A tracked robot needs a grab handle on its end wall, for lifting that end into a van or dragging it out of mud. Loaded, the robot weighs 83 kg, so allow 410 N at the middle of the grip, upwards or straight out. The wall is vertical 1.5 mm steel with two 6.6 mm holes, 128 mm apart on a level line; behind it a 6 mm plate is tapped M6. The wall is flat from 25 mm below that line to 30 mm above it. The tracks run ahead of the wall on both sides and must meet obstacles first, so nothing may stand out more than 39 mm. A hand has to fit, and screw heads mustn't catch it. It lives outdoors. We build 150 robots a year with one each.

Four fingers need about 100 mm of width and 30 mm of depth. I make the opening 109 x 33 mm and the bar 5 mm thick, which reaches 38 mm from the wall, inside the 39 allowed. The bar is 22 mm high. Lifting bends it the stiff way: 410 x 109 / 4 over 5 x 22² / 6 is 28 MPa, or 30 MPa with its edges rounded. A straight pull bends it the weak way, at most 130 MPa with rounded edges, well below the yield of 6061-T6.

In a lift the fingers carry the 410 N on an edge of the bar only 5 mm wide, and square corners would cut into them. So a 2 mm radius runs along the bar's four long edges, and on round the outline and the opening to the feet. It costs little strength: with square edges the straight pull would give 122 MPa.

At 150 a year I mill it from block and powder coat it. Each foot has a 14 x 14 mm pocket from the front, so the M6 head sits deep inside on 12 mm of solid metal. That leaves 4 mm of wall above and below the pocket; on a wall of 2 mm, the rounding of the outline would leave no flat rim. An M6 x 20 screw then passes the wall and fills the 6 mm thread. The outer corners are bevelled by 19 mm, which leaves about 5 mm round the opening's corners, the same as the bar. The opening's 4.5 mm corners suit an ordinary end mill.

The model, in build123d:

```python
"""Handle. Its feet stand on y = 0, and it reaches toward +y."""

from build123d import *

HANDLE_H = 22
HANDLE_SPAN = 128
HANDLE_L = 146
HANDLE_REACH = 38
HANDLE_GRIP, HANDLE_BAR, HANDLE_BEVEL, HANDLE_SEAT, HANDLE_R = 109, 5, 19, 12, 4.5
HANDLE_POCKET = (14, 14, 3.5)  # round corners
HANDLE_EDGE_R = 2  # for the fingers
CLEAR = {3: 3.4, 4: 4.5, 5: 5.5, 6: 6.6}
CUT = Mode.SUBTRACT

half, grip = HANDLE_L / 2, HANDLE_GRIP / 2
with BuildPart() as handle:
    with BuildSketch() as flat:
        Polygon((half, 0), (half, HANDLE_REACH - HANDLE_BEVEL), (half - HANDLE_BEVEL, HANDLE_REACH), (HANDLE_BEVEL - half, HANDLE_REACH),
                (-half, HANDLE_REACH - HANDLE_BEVEL), (-half, 0), align=None)
        fillet(flat.vertices().filter_by(lambda v: v.Y > 0), HANDLE_EDGE_R + 1)
        RectangleRounded(2 * grip, 2 * (HANDLE_REACH - HANDLE_BAR), HANDLE_R, mode=CUT)
    extrude(amount=HANDLE_H / 2, both=True)
    fillet(handle.edges().filter_by(lambda e: e.center().Y > 0.1 and abs(e.center().Z) > 0.1), HANDLE_EDGE_R)  # outline and opening, down to the feet
    with BuildSketch(Plane.XZ.offset(-HANDLE_SEAT)):
        with GridLocations(HANDLE_SPAN, 0, 2, 1):
            RectangleRounded(*HANDLE_POCKET)
    extrude(amount=-HANDLE_REACH, mode=CUT)
    with Locations(Plane.XZ):
        with GridLocations(HANDLE_SPAN, 0, 2, 1):
            Hole(CLEAR[6] / 2)

result = handle.part
```
